- In a fall on its side, a small robot's shoulder fork is pushed toward the torso. This piece stiffens the fork's base.
- Datum: the shoulder's pitch axis, where it meets the base's torso side; y back, z up.
- Fork base: 1 mm aluminium of about 195 MPa yield, z ±10, flat within y ±17.1; 17.5 mm of its width is whole near the axis. Ø2.2 holes at y ±13.5, z ±5.
- Four horn screws hold the base. Their heads, 1.4 high, stand on the torso side within Ø14.2, and reach y ±6.7.
- Load: 100 N on each of the fork's cheeks, at y ±18.6.
- Room: 2.7 mm to the nearest fixed screw head, and 1.8 mm to the servo's fixed nose, which reaches 10.5 mm from the axis; the joint turns ±90°. Free above.
- 1,000 a year, for dry rooms.

The fork's base bends over the outer edge of the horn's screws: 100 N x (18.6 - 6.7) = 1,190 N mm. Alone, with 17.5 x 1² / 6 = 2.9 mm³, it would reach about 410 MPa. A flat section of this sheet folds at 1.5 x 195 = 290 MPa.

I add a second leaf of 1 mm 5052-H32, laser-cut flat, with four M2 threads behind the base's holes. A 15 mm hole clears the horn's screw heads, and leaves 9.5 mm of the plate's height across its middle. Fully yielding, both leaves carry (17.5 + 9.5) x 1² / 4 x 195 = 1,320 N mm. That is just above the load, so the base may take a set but should not fold.

The plate is 32 wide, which clears the fork's bends. It reaches from z -10 to a crest at 14.5. The crest uses the free room above; without it 5 mm would be left, and both leaves would carry only 1,100 N mm. Plate and screw tips take 1.5 of the 2.7 mm. Over the servo's nose only the plate passes, and leaves 0.8 of the 1.8 mm; the tips stay 13.4 mm from the axis, outside the nose.

The part in CadQuery (millimetres):

```python
"""Shoulder plate. Stiffens the shoulder yoke's web; its crest stands above the joint.
The origin lies on the pitch axis in the middle of the plate's thickness, 0.5 from the brief's datum toward the torso."""

import cadquery as cq

T = 1.0
TAPPED = 2.0
HORN_HEADS_D = 15.0                     # room for the heads of its screws
YOKE_W = 20.0
YOKE_SCREWS = [(x, y) for x in (-5.0, 5.0) for y in (-13.5, 13.5)]
SHOULDER_PLATE = (16.0, 14.5)           # half length, height of its crest


half, crest = SHOULDER_PLATE
right = [(half, -YOKE_W / 2), (half, 8.0), (half - crest + 8.0, crest)]
left = [(-y, z) for y, z in reversed(right)]

result = (
    cq.Workplane("YZ", origin=(-T / 2, 0, 0))
    .polyline(right + left)
    .close()
    .extrude(T)
    .edges("|X")
    .fillet(2)
    .faces(">X")
    .workplane(origin=(0, 0, 0))
    .hole(HORN_HEADS_D)
    .pushPoints([(y, z) for z, y in YOKE_SCREWS])
    .hole(TAPPED)
)
```
